Please design the insulator between the grounded flange of a panel jack and its tip contact. Take the flange's rear face and the jack's axis as datum.

The flange is 12.7 mm across, and a metal panel may lie 0.9 mm in front of the datum. A knurled collar, 7.6 mm over its teeth, passes through your part. Behind it lie a nylon ring, 7.5 mm inside and 10 mm over its ribs, and the tip contact: a disc 12.7 mm across with two arms that reach 8.5 mm from the axis before they turn rearward, and a solder lug that starts to turn at 8.6 mm.

The circuits must stay 0.4 mm apart. A riveted rim squeezes the whole stack with roughly 400 N, and the clamp must not slacken with time. Our dies cut metal only. Quantity: 100,000 a year.

A plain disc does this job. It is phenolic laminate, which insulates and keeps its thickness under a lasting squeeze better than a soft plastic would. Since the dies cannot take laminate, it is routed from sheet.

At 0.5 mm thick it keeps the tip contact clear of the flange by more than the 0.4 mm asked. The 17.6 mm diameter carries it 0.3 mm past the outer faces of the arms, at the middle of their width.

The hole is 7.7 mm, which drops over the 7.6 mm knurl with 0.1 mm of play. It is also small enough for the wafer to support the front end of the nylon ring. The disc needs no key, because it works the same at any angle.

The part in CadQuery (millimetres):

```python
"""Front wafer."""

import cadquery as cq

KNURL_D = 7.6
WAFER_T = 0.5
FRONT_WAFER_D = 17.6
HOLE_PLAY = 0.1

result = (
    cq.Workplane("XY")
    .circle(FRONT_WAFER_D / 2)
    .circle((KNURL_D + HOLE_PLAY) / 2)
    .extrude(WAFER_T)
)
```
